We need the cover that closes the battery bay in the underside of a robot vacuum and carries the 465 g pack. The owner must be able to remove it without tools.

Measure from the robot's centre on the floor: x across, y rearward, z up. The recess is 128.3 wide, from y -115.15 to -67.8, with front corners of radius 10. The caster's wall cuts into it with radius 21.35 about (0, -117). The underside is at z 9.5. A ledge round the bay lies between z 12 and 14.5, with free height above it to 17.4.

The ledge has four slots: 12.8 wide at x ±36, from y -115.2 to -108.3, and 5.8 wide at x ±61.1, from y -84.9 to -78.1.

A roller frame is fitted afterwards, and the owner can take it off by hand: two latches hold it. Its front edge stands at y -69.6, up to z 11.4. Expect dust, damp and knocks; 300,000 a year.

The roller frame goes on afterwards, so it can lock the cover, which then needs no screws or latch of its own. The cover rises into the recess, slides 2.2 mm forward and hooks over the ledge. Its rear edge then lies at y -70. The frame leaves it 0.4 mm, far less than the 2 mm that it needs to come off.

I mould it in ABS as a flat plate 2.45 thick, flush with the underside and notched round the caster. Four hooks stand on it, one for each slot. Their toes are 2.5 thick, point forward and pass 0.1 above the ledge. The front pair is 12 wide and the rear pair 5, as the slots allow.

The front toes overhang the plate's edge, so the mould can form them without slides. Each rear toe needs a slide for its underside.

CAD program (CadQuery, mm):

```python
"""Battery cover."""

import cadquery as cq


def both(*places):
    """Each place on the left, then each on the right."""
    return [(side * x, *rest) for side in SIDES for x, *rest in places]


SIDES = (1, -1)  # left, right
DRAFT = 0.6
WALL, MEDIUM, THIN = 3, 2.5, 2
FLOOR = 9.5
INNER = FLOOR + WALL
COVER_X, COVER_Y, COVER_R = 64, (-115, -70), 10
COVER_SLIDE, LUG_T, LUG_Z = 2.2, 2.5, INNER + THIN + 0.1  # the roller frame locks the cover; with it out, the cover slides back until its lugs are off the ledge
COVER_LUGS = both((36, COVER_Y[0], 12, LUG_T), (61.1, -84.7, 5, 4))  # x, front y, width and length of the stem
CASTER = (0, -117)
CASTER_WELL = 19.5


def cover_plate(thickness):
    front, rear = COVER_Y
    well = cq.Workplane("XY", origin=(*CASTER, FLOOR - 1)).circle(CASTER_WELL + 2).extrude(thickness + 2)
    return (
        cq.Workplane("XY", origin=(0, front, FLOOR))
        .box(2 * COVER_X, rear - front, thickness, centered=(True, False, False))
        .edges("|Z and <Y")
        .fillet(COVER_R)
        .cut(well)
        .edges("|Z")
        .edges(cq.selectors.BoxSelector((-CASTER_WELL - 3, front - 1, FLOOR - 1), (CASTER_WELL + 3, front + 1, INNER)))
        .fillet(3)
    )


def cover_lug(wide, stem):
    """A hook whose toe points forward, over a ledge of the chassis."""
    foot, top, tip = FLOOR + THIN, LUG_Z + LUG_T, -COVER_SLIDE
    profile = (
        cq.Workplane("YZ")
        .polyline([(0, foot), (-0.07, LUG_Z), (tip + 0.6, LUG_Z), (tip, LUG_Z + 0.3), (tip, top), (stem + 1, top), (stem + 1, foot)])
        .close()
        .extrude(wide, both=True)
    )
    return (
        cq.Workplane("XY", origin=(0, (tip - 1 + stem) / 2, foot))
        .rect(wide, stem - tip + 1)
        .extrude(top - foot, taper=DRAFT)
        .intersect(profile)
    )


cover = cover_plate(MEDIUM - 0.05)
for x, y, wide, stem in COVER_LUGS:
    cover = cover.union(cover_lug(wide, stem).translate((x, y, 0)))

result = cover
```
